This is the top plate of a small quadcopter's frame, used in dry conditions; two are needed a year. Datum: plate centre, y toward the tail, mm.

- It closes a box over two wooden arms, 12 wide, centred at y ±180, and two rails, 6 wide, centred at x ±42. The box is twisted by up to 0.9 N m.
- The arms have pilot holes at (±16, ±180) for 2 mm screws with 4 mm, 90° heads.
- A battery 32 wide in y lies centred at y -99; its 16 x 1.2 strap passes under the plate.
- Ties, 2.5 x 1, hold a connector 15.6 wide in y, at (-20.1, -62), and two pairs of controllers, each 36.5 wide in x, at (±19.45, 125).
- M3 stand-offs stand at (±25, 50).
- Leads go down at (±19.45, 158) through grommets made for a 12 mm hole in a 2 mm panel.

The grommets settle the thickness at 2 mm, and the arms and rails settle the outline: 90 x 372 mm brings the plate flush with their outer faces, for the widest glue land. Laser-cut plywood suits this, since every opening but the screw holes comes out in one pass and the wood glues well to the frame. The underside stays unpainted where it is glued.

The strap slots are 20 x 3 mm. Each starts 0.8 mm inside the battery's face, so the strap pulls in against its sides. The ties get 4 mm holes, five in all, because the one at x = 0 takes a tie from each pair of controllers. The stand-offs have 3.2 mm clearance holes.

Four screws hold the plate on the arms while the glue sets. Their 2.2 mm holes are countersunk to 4 mm, which takes the heads flush.

CAD program (build123d, mm):

```python
"""Deck."""

from build123d import *

WHEELBASE = 360  # between the arms
ARM = 12
EDGE_R = 1  # corners of the plate
PLY, DECK_W = 2, 90
DECK_L = WHEELBASE + ARM
WOOD_HEAD = 4
WOOD_CLEAR = 2.2
DECK_SCREW_X = 16
M3_CLEAR = 3.2
TIE_T = 1
PACK_W = 32
PACK_Y = -99
STRAP_SLOT_L, STRAP_SLOT_W, STRAP_SLOT_IN = 20, 3, 0.8
XT_X = -24
XT_Y = -62
XT_L = 15.6
XT_H = 15.5
PDB_Y = 55
PDB_HOLES = [(-25, -5), (25, -5)]
ESC_W = 18
ESC_X = (10.2, 28.7)
ESC_Y = 125
PAIR_X, PAIR_W = sum(ESC_X) / 2, ESC_X[1] - ESC_X[0] + ESC_W
TIE_HOLE = 4
GROMMET_HOLE = 12
GROMMET_Y = 158
GROMMETS = [(side * PAIR_X, GROMMET_Y) for side in (-1, 1)]
DECK_SCREWS = [(x * DECK_SCREW_X, y * WHEELBASE / 2) for y in (-1, 1) for x in (-1, 1)]
SOCKET_TIE_X = XT_X + XT_H / 4
TIE_HOLES = [(k * (PAIR_X + (PAIR_W + TIE_T) / 2), ESC_Y) for k in (-1, 0, 1)] + [(SOCKET_TIE_X, XT_Y + k * (XT_L + TIE_T) / 2) for k in (-1, 1)]


def deck_blank():
    with BuildSketch() as blank:
        RectangleRounded(DECK_W, DECK_L, EDGE_R)
        with Locations(*[(0, PACK_Y + side * (PACK_W / 2 + STRAP_SLOT_W / 2 - STRAP_SLOT_IN)) for side in (-1, 1)]):
            SlotOverall(STRAP_SLOT_L, STRAP_SLOT_W, mode=Mode.SUBTRACT)
        for places, d in (([(x, PDB_Y + y) for x, y in PDB_HOLES], M3_CLEAR), (TIE_HOLES, TIE_HOLE), (GROMMETS, GROMMET_HOLE)):
            with Locations(*places):
                Circle(d / 2, mode=Mode.SUBTRACT)
    return blank.sketch


with BuildPart() as deck:
    extrude(deck_blank(), amount=PLY)
    with Locations(*[(x, y, PLY) for x, y in DECK_SCREWS]):
        CounterSinkHole(WOOD_CLEAR / 2, WOOD_HEAD / 2, counter_sink_angle=90)

result = deck.part
```
